Design the housing of a welding robot's elbow joint. It joins the upper arm to a gear and motor. Datum: the gear's output face, z along the joint's axis toward the motor.

- Gear: 88 mm diameter, enters from the front, ends at z 41.
- Motor unit: enters from the rear. Flange 86 mm, seated at z 46; pilot 54 mm; body 68 mm. Eight M4 screws on 79 mm clamp flange, housing and gear together. On the same circle a 4 mm dowel clocks the gear, and the tips of two M3 screws clock the motor.
- A 5 mm and a 4 mm lead run side by side past the motor.
- Rear cap: closes at z 121.5; spigot for an 87 mm bore, four M3 on 93.8 mm.
- Upper arm: square to the axis at z 62, face 68 mm from it. Spigot 72 × 4, eight M5 on 88 mm, one 4 mm dowel. Leads pass through.
- A rubber seal's lip runs on the front face, at z 1, on 94 mm.
- Peak torque 107 N m. Dust and splashes. 300 a year, as light as practical.

Everything turns on a hollow wider than its mouth. The motor's flange needs an 87 mm rear bore, but inside I open the room to 91 mm, which leaves 11.5 mm beside the motor for the leads. A steel core couldn't be drawn out of that. A sand core is broken up and shaken out, so the housing is cast in A356 and milled from its three ends. Only the gauge's hole is drilled from the side.

The barrel is 100 mm outside, with a 4.5 mm wall round the motor room. Between gear and motor stands a 5 mm web, bored to 54 mm to centre the motor. The eight screws clamp it from both sides.

The branch is 99 mm across, with its metal thickened behind the face for M5 threads 10 mm deep. If the peak torque bends this joint, the most loaded screw sees 4 × 107,000 / (8 × 88) = 608 N.

At the front, the rim from 89 to 100 mm is the seal's track. A 2 mm hole near it takes a gauge for setting the joint's zero.

CAD program (CadQuery, mm):

```python
"""Elbow housing."""

import math
import cadquery as cq

LINK_SPIGOT = 4
CAST_WALL = 4.5

# the joint drive
barrel = 100
room = 91  # the barrel's inside, as cast
seat = 88  # of output bearing and circular spline
wave = 49  # wave generator
cup = 29  # length of the flexspline: the long cup of the high-torque series
bolt_circle = 79
bolt = 4
count = 8  # screws on each of the two circles
cap_circle = 93.8

Z_RING = 12  # level along a joint's axis, from the output face toward the cap
Z_PLATE = 5
Z_CAN = 8
DOWEL_D = 4
LIP = 12
MARK_D, MARK_DEPTH, MARK_INSET = 2, 3, 4  # a hole on each side of every seam takes a two-pin gauge, which sets the axis' zero

# the housing: a barrel along z with a branch along x
front, rear = 1, 121.5
branch_z, branch_d = 62, 99
face = 68  # of the branch, from the barrel's axis
land = 17  # depth of metal behind that face
neck = 72  # bore of a socket for a link
circle, screw = 88, 5

LINK_SCREWS = 8
LINK_DOWEL_SUNK, WEB_CLEAR = 5.5, {3: 3.6, 4: 4.5}
PITCH = {3: 0.5, 4: 0.7, 5: 0.8, 6: 1.0, 8: 1.25}

web = Z_RING + cup  # level of the housing's web: the gear lies before it, the motor behind
back, low, high = web + Z_PLATE, web + Z_CAN + 2, rear - LIP
web_bore = wave + 5
lip_bore = seat - 1


def drill(places, d, depth, core=None, further=0):
    """Blind holes down the normal at the places, drilled further at the core's diameter, with a drill's point."""
    core = core or d
    floor = [(core / 2, -depth), (core / 2, -depth - further)] if further else []
    point = depth + further + core / 2 / math.tan(math.radians(59))
    cutter = (
        cq.Workplane("XZ")
        .polyline([(0, 1), (d / 2, 1), (d / 2, -depth), *floor, (0, -point)])
        .close()
        .revolve(360, (0, 0, 0), (0, 1, 0))
        .val()
    )
    return places.eachpoint(lambda loc: cutter.moved(loc), True)


def tap(places, d, depth):
    return drill(places, d, depth, round(d - PITCH[d], 1), 2 * PITCH[d])


body = (
    cq.Workplane("XY")
    .workplane(offset=front)
    .circle(barrel / 2)
    .extrude(rear - front)
    .union(cq.Workplane("YZ", origin=(0, 0, branch_z)).circle(branch_d / 2).extrude(face))
)

# the hollow of the branch
branch_room = (
    cq.Workplane("YZ", origin=(0, 0, branch_z))
    .circle(branch_d / 2 - CAST_WALL)
    .extrude(face - land)
    .intersect(cq.Workplane("XY").workplane(offset=low).rect(198, 198).extrude(high - 3 - low))
)
neck_bore = (
    cq.Workplane("YZ", origin=(0, 0, branch_z))
    .circle((neck - 4) / 2)
    .extrude(face + 1)
    .cut(cq.Workplane("XY").workplane(offset=front).circle(barrel / 2).extrude(low - front))
)

# the hollow of the barrel
barrel_room = (
    cq.Workplane("XZ")
    .polyline([
        (0, front),
        (seat / 2 + 0.5, front),
        (seat / 2, front + 0.5),
        (seat / 2, web),
        (web_bore / 2, web),
        (web_bore / 2, back),
        (lip_bore / 2, back),
        (lip_bore / 2, web + Z_CAN),
        (room / 2, low),
        (room / 2, high - 3),
        (lip_bore / 2, high),
        (lip_bore / 2, rear - 0.5),
        (lip_bore / 2 + 0.5, rear),
        (0, rear),
    ])
    .close()
    .revolve(360, (0, 0, 0), (0, 1, 0))
)

# the socket for the link
socket = (
    cq.Workplane("XZ", origin=(0, 0, branch_z))
    .polyline([
        (face, 0),
        (face, neck / 2 + 0.5),
        (face - 0.5, neck / 2),
        (face - LINK_SPIGOT - 1, neck / 2),
        (face - LINK_SPIGOT - 1, 0),
    ])
    .close()
    .revolve(360, (0, 0, 0), (1, 0, 0))
)

body = body.cut(branch_room).cut(neck_bore).cut(barrel_room).cut(socket)

# holes in the web
web_plane = cq.Workplane("XY", origin=(0, 0, web))
gear_screws = web_plane.polarArray(bolt_circle / 2, 180 / count, 360, count).circle(WEB_CLEAR[bolt] / 2).extrude(Z_PLATE)
# they hold the motor cartridge together, and their tips clock it in the web
plate_screws = web_plane.polarArray(bolt_circle / 2, 90, 360, 2).circle(WEB_CLEAR[bolt] / 2).extrude(Z_PLATE)
# it clocks the gear in its housing
gear_dowel = web_plane.pushPoints([(-bolt_circle / 2, 0)]).circle(DOWEL_D / 2).extrude(Z_PLATE)
body = body.cut(gear_screws).cut(plate_screws).cut(gear_dowel)

# holes in the rear
cap_screws = cq.Workplane("XY", origin=(0, 0, rear)).polarArray(cap_circle / 2, 45, 360, 4)
body = body.cut(tap(cap_screws, 3, 7))

# holes in the branch's face: its normal points outward, its x along the barrel
branch_plane = cq.Workplane(cq.Plane(origin=(face, 0, branch_z), xDir=(0, 0, 1), normal=(1, 0, 0)))
link_screws = branch_plane.polarArray(circle / 2, 180 / LINK_SCREWS, 360, LINK_SCREWS)
body = body.cut(tap(link_screws, screw, 10))
# it sets the twist between the axes at a link's two ends
link_dowel = branch_plane.pushPoints([(circle / 2, 0)])
body = body.cut(drill(link_dowel, DOWEL_D, LINK_DOWEL_SUNK, DOWEL_D - 0.2, 1))

# the zero mark
zero_mark = cq.Workplane("ZX", origin=(0, barrel / 2, front + MARK_INSET)).pushPoints([(0, 0)])
body = body.cut(drill(zero_mark, MARK_D, MARK_DEPTH))

result = body
```
